- Presses one edge of a circuit board onto a rail; the board is slid in lengthwise under it.
- Datum: the rail's top face, and the line of two M4 thumbscrews, 76 mm apart.
- Rail: 122 mm long, from 6.35 mm inside the line to 5.95 mm outside.
- Board: 1.5 to 3.2 mm thick, on a ledge 1.4 mm below the rail's top face; edge 3.2 mm inside the line, top 0.1 to 1.8 mm above the rail. Only its outer 4 mm may be touched.
- Two support screws, 3 mm outside the line and 60 mm apart, are set level with the board's top.
- Thumbscrews: finger-tight, up to 250 N each; necks 10 mm across. Slackened, they let the strip rise 2.2 mm.
- Common boards should lift it by themselves.
- 200 a year, two per station.

A plain bar does this: 122 × 12.3 × 4 mm, milled from 6061 and anodised. Centred on the screws, it covers 3 mm of the board's edge, within the 4 mm allowed.

Board and support screws share the load, about 98 and 152 N for each thumbscrew. In the middle that bends the strip by 250 × 38 − 152 × 30 − 98 × 29.5 = 2,050 N mm. On a section of 28 mm³ this is 73 MPa, far below the alloy's 275 MPa.

Under each end a 30° slope, 1.2 mm high, lets the board lift the strip as it enters. This works up to about 2 mm of board thickness, as the raised support screws tip the empty strip inward; a thicker one needs a finger under the strip. Both ends are alike, so the strip fits either way round and on either rail.

The holes are 5 mm, loose on M4, so the strip can tip as it rises without jamming. The top's long edges are bevelled by 1.8 mm.

The model, in CadQuery:

```python
"""Clamp strip."""

import math
import cadquery as cq

DEPTH = 122
THUMB_Y = 38
RAIL_W = 12.3
STRIP_T = 4
STRIP_BEVEL = 1.8
STRIP_HOLE = 5
LEAD_IN, LEAD_ANGLE = 1.2, 30  # under each end of the strip, so that the card lifts it

end = DEPTH / 2
foot = end - LEAD_IN / math.tan(math.radians(LEAD_ANGLE))
side = [
    (foot, 0),
    (end, LEAD_IN),
    (end, STRIP_T),
    (-end, STRIP_T),
    (-end, LEAD_IN),
    (-foot, 0),
]
strip = (
    cq.Workplane("YZ")
    .polyline(side)
    .close()
    .extrude(RAIL_W / 2, both=True)
    .edges("|Y")
    .edges(">Z")
    .chamfer(STRIP_BEVEL)
    .faces(">Z")
    .workplane(origin=(0, 0, 0))
    .pushPoints([(0, -THUMB_Y), (0, THUMB_Y)])
    .hole(STRIP_HOLE)
)

result = strip
```
